- Holds an air-freight container down on an airport dolly in wind and jet blast. One lies on each of the two guides that the container rolls in between.
- Datum: the guide's inner face, the middle of its length and the roller tops.
- The guide's top is flat, 47 mm above the rollers. Its inner face is straight to ±780 mm; from there the ends flare back and run on to ±880 mm.
- M8 threads in it, 30 mm behind the face, at 0, ±360 and ±660 mm.
- The container's edge runs 0 to 18 mm from the face. Its rim is 25 mm high. Above the rim is a recess 28 mm deep, open up to 64 mm.
- The container enters from either end.
- Uplift: 800 N anywhere along the rim.
- 50 a year.

The strip has to overlap the rim even when the container stands 18 mm away, and must not touch the recess when it stands against the guide. A reach of 25 mm gives 7 mm of overlap in the first case and 3 mm of air in the second.

At 6 mm thick it lies between 47 and 53 mm, clear of rim and recess roof. The rim can rise 22 mm before it is caught.

The worst place for the load is a tip, 120 mm beyond the last screw: 800 × 120 = 96 Nm. At that screw its 9 mm hole leaves 61 of the strip's 70 mm, which makes 262 MPa. That asks for S355 rather than mild steel.

Over the last 80 mm at each end the edge tapers back to the guide's face, so an arriving container is led in and doesn't catch a corner. A flat laser-cut piece does all this, and it can be replaced when worn.

The model, in OpenSCAD:

```openscad
// Guide lip. Reaches over the rim of the container's base and holds it down in wind and jet blast.
// The origin lies at the guide's inner face and mid-length, halfway up the strip's thickness: 50 above the roller tops. y points to the container.

$fn = 96;
eps = 0.01;

CLEAR_8 = 9;  // clearance hole, ISO 273
EDGE_BREAK = 0.3;  // drawn on the panels that hands meet; large blanks are brushed before folding and small ones tumbled
PLATE_T = 6;
GUIDE_X = 780;

// the hold-down strips on the guides
LIP_X = [-660, -360, 0, 360, 660];
LIP_Y = 30;
LIP_REACH = 25;
LIP_BLOCK = [30, 20];
LIP_CORNER = 6;

lip_back = -LIP_Y - LIP_BLOCK[0] / 2;

function symmetric(half) =
    concat(half, [for (i = [len(half) - 1 : -1 : 0]) [-half[i][0], half[i][1]]]);

module outline() {
    polygon(symmetric([
        [GUIDE_X - LIP_CORNER, lip_back],
        [GUIDE_X, lip_back + LIP_CORNER],
        [GUIDE_X, 0],
        [GUIDE_X - 80, LIP_REACH]
    ]));
}

// A convex flat outline, t thick about its plane, with its rims chamfered on both faces.
module plate(t, size) {
    hull() {
        linear_extrude(height = t - 2 * size, center = true)
            children();
        linear_extrude(height = t, center = true)
            offset(delta = -size)
                children();
    }
}

module holes(d, points, depth) {
    for (p = points)
        translate(p)
            cylinder(d = d, h = depth + 2 * eps, center = true);
}

difference() {
    plate(PLATE_T, EDGE_BREAK)
        outline();
    holes(CLEAR_8, [for (x = LIP_X) [x, -LIP_Y, 0]], PLATE_T);
}
```
